The hull is the outer skin of a home robot's wheeled base, and joins two end caps at y = -178 and y = 310 mm (x from the midplane, z from the floor). Its outside must meet the caps' rims: half width 227, underside at z = 18, lower corners of radius 76, upper rims of radius 23 about x = 204, z = 173, then a hollow of radius 42 down to z = 175, where a deck tray lies on it out to x = 180. A chassis channel stands on its floor, with M4 threads at x = ±131, y = -160, 60 and 295; M5 screws for the column pass at x = ±48.2, y = 132, 182 and 232. Wheels fill x = 165 to 210: 125 mm ones at y = -145, 130 mm ones at y = 283. Each side takes an M16 button at y = -112, z = 155, and, 20 mm from each end at z = 153, a 13 x 34 mm sensor seat sloping 45 degrees down to that end. The caps' M4 screws enter the lower corners 7 mm from the ends, square to the surface and 14 degrees below the level of the corners' centres. A light bar lies on each rim at x = ±206, y = -124, and its 3 mm lead passes through the hull. A 2 mm cloth is glued over the sides and rims from z = 84 up. It meets furniture and feet, but carries no robot weight. 100 a year.

The section is the same from end to end, so one flat blank can be cut by laser with all its openings but the wheel notches and then bent, without a press tool of its own. The hollows and rims come first, in small steps on a press brake: the rims' inner radius of 20.7 mm is too tight for plate rolls of this width, and rolls would leave the sheet's edges flat where the hollows lie. The lower corners are rolled last. A brake's die needs some 10 mm of sheet beyond a bend, and the hollows end 2 mm from the edge, so the blank is 15 mm longer at each lip. This is trimmed off, and the wheel notches are cut, with a router along a template once all is bent: notches cut earlier would leave the corners flat beside them, where the end caps must fit. I take 2.28 mm 5052-H32, which bends well and shrugs off knocks. Floor, sides and rims are one piece, so no seam shows.

The top stays open for 304 mm between the lips, which leaves the tray 28 mm to lie on at each side. The wheel notches run out to the hull's ends, so a wheel can slide in lengthwise after the hull is on. They keep 4 mm from the tyres: 99.5 mm long at the front and 96 at the rear. They stop 60 degrees up the lower corner, below the visible flank.

The sensor windows are 0.3 mm larger all round than their seats. Four 4.5 mm holes, 7 mm from the ends, take the end caps' screws.

The part in OpenSCAD (millimetres):

```openscad
// Hull.

$fn = 192;
eps = 0.01;

PLATE = 9.53;
CHASSIS_SHEET = 6.35;
HULL_SHEET = 2.28;
CLEAR_4 = 4.5;  // ISO 273 clearance holes
CLEAR_5 = 5.5;

COLUMN_CASE = 39;
COLUMN_FLANGE = 8;

BASE_HALF = 229;
BASE_FLOOR = 18;
DECK_Z = 177;
BASE_FRONT = -178;
BASE_REAR = 310;
BILGE_R = 78;
RIM_R = 25;
RIM_Z = 173;
COVE_R = 40;
COVE_X = 154;
CLOTH = 2;
CAP_LUG_ANGLE = -14;
CAP_SCREW_Y = 7;
CORNER_SETBACK = 20;
CORNER_Z = 153;
CORNER_DIP = 45;
CORNER_WINDOW = [13, 34];
LIP_X = 152;
LIGHT_X = 206;
LIGHT_Y = -124;
BUTTON = [-112, 155];
PANEL_THREAD = 16;
CHASSIS_Z = BASE_FLOOR + HULL_SHEET;
FLOOR_Z = CHASSIS_Z + CHASSIS_SHEET;
HULL_SCREWS = [for (x = [-131, 131], y = [-160, 60, 295]) [x, y]];
WHEEL_D = 130;
WHEEL_Y = 283;
WHEEL_X = 165;
WHEEL_GAP = 4;
OMNI_D = 125;
OMNI_Y = -145;
FORK_X = 100;
FOOT_SCREWS = [132, 182, 232];
SIDE_X = FORK_X - COLUMN_CASE - COLUMN_FLANGE;  // outer face of the column's side plates, whose lower edges take the M5 screws
FAR = 700;

BILGE = [BASE_HALF - BILGE_R, BASE_FLOOR - CLOTH + BILGE_R];
BASE_CIRCLES = [
    [BILGE.x, BILGE.y, BILGE_R],
    [BASE_HALF - RIM_R, RIM_Z, RIM_R],
    [COVE_X, DECK_Z + COVE_R, -COVE_R],
    [-COVE_X, DECK_Z + COVE_R, -COVE_R],
    [-(BASE_HALF - RIM_R), RIM_Z, RIM_R],
    [-BILGE.x, BILGE.y, BILGE_R]
];

COLUMN_SCREWS = [for (side = [-1, 1], y = FOOT_SCREWS) [side * (SIDE_X - PLATE / 2), y]];

WHEEL_NOTCH_ANGLE = 60;  // up the bilge
CORNER_WALL = CLOTH + HULL_SHEET;

function polar(r, angle, centre = [0, 0]) = centre + r * [cos(angle), sin(angle)];

// Heading of a belt on its straight run from circle a to circle b.
function heading(a, b) =
    atan2(b.y - a.y, b.x - a.x) + asin((a[2] - b[2]) / norm([b.x - a.x, b.y - a.y]));

// The outline of a belt round circles [u, v, r], anticlockwise; a negative radius lies outside.
function belt(circles, inset = 0) =
    let (n = len(circles))
    [for (i = [0 : n - 1])
        let (
            c = circles[i],
            start = heading(circles[(i + n - 1) % n], c),
            turn = heading(c, circles[(i + 1) % n]) - start,
            sweep = (turn % 360 + 360) % 360 - (c[2] < 0 ? 360 : 0),
            steps = ceil(abs(sweep) / 360 * $fn)
        )
        for (k = [0 : steps])
            polar(c[2] - inset, start - 90 + sweep * k / steps, [c.x, c.y])];

// The outside of the cloth, and the layers under it.
module base_section(inset) {
    polygon(belt(BASE_CIRCLES, inset));
}

module base_layer(outside, inside) {
    difference() {
        base_section(outside);
        base_section(inside);
    }
}

// Extrudes an (x, z) profile between two values of y.
module along_y(start, end) {
    translate([0, end, 0])
        rotate([90, 0, 0])
            linear_extrude(end - start)
                children();
}

module rod(d, start, end) {
    translate([0, 0, start])
        cylinder(d = d, h = end - start);
}

module holes(d, spots, start, end) {
    for (p = spots)
        translate([p.x, p.y, 0])
            rod(d, start, end);
}

module wheel_notch() {
    first = asin((WHEEL_X - WHEEL_GAP - BILGE.x) / BILGE_R);
    polygon([
        BILGE,
        polar(1.5 * BILGE_R, first - 90, BILGE),
        polar(1.5 * BILGE_R, WHEEL_NOTCH_ANGLE - 90, BILGE)
    ]);
}

module corner_window(grown = 0) {
    width = CORNER_WINDOW[0];
    length = CORNER_WINDOW[1];
    hull()
        for (way = [-1, 1])
            translate([0, way * (length - width) / 2, 0])
                rotate([0, 90, 0])
                    rod(width + 2 * grown, -1, CORNER_WALL);
}

// Openings in the right side of the hull.
module side_cuts() {
    // wheel notches
    along_y(BASE_FRONT - eps, OMNI_Y + OMNI_D / 2 + WHEEL_GAP)
        wheel_notch();
    along_y(WHEEL_Y - WHEEL_D / 2 - WHEEL_GAP, BASE_REAR + eps)
        wheel_notch();

    // cap screws
    for (y = [BASE_FRONT + CAP_SCREW_Y, BASE_REAR - CAP_SCREW_Y])
        translate([BILGE.x, y, BILGE.y])
            rotate([0, 90 - CAP_LUG_ANGLE, 0])
                rod(CLEAR_4, BILGE_R - 10, BILGE_R);

    // button
    translate([0, BUTTON[0], BUTTON[1]])
        rotate([0, 90, 0])
            rod(PANEL_THREAD + 0.3, BASE_HALF - 10, BASE_HALF);

    // light
    translate([BASE_HALF - RIM_R, LIGHT_Y, RIM_Z])
        rotate([0, atan2(LIGHT_X - BASE_HALF + RIM_R, RIM_R - CLOTH), 0])
            rod(4, 10, 2 * RIM_R);

    // corner windows, at the front and the rear
    for (end = [[BASE_FRONT, -1], [BASE_REAR, 1]])
        translate([BASE_HALF - CORNER_WALL, end[0] - end[1] * CORNER_SETBACK, CORNER_Z])
            rotate([-end[1] * CORNER_DIP, 0, 0])
                corner_window(0.3);
}

difference() {
    along_y(BASE_FRONT, BASE_REAR)
        base_layer(CLOTH, CLOTH + HULL_SHEET);

    translate([-LIP_X, -FAR, DECK_Z - 20])
        cube([2 * LIP_X, 2 * FAR, FAR]);

    for (side = [0, 1])
        mirror([side, 0, 0])
            side_cuts();

    holes(CLEAR_5, COLUMN_SCREWS, 0, FLOOR_Z);
    holes(CLEAR_4, HULL_SCREWS, 0, FLOOR_Z);
}
```
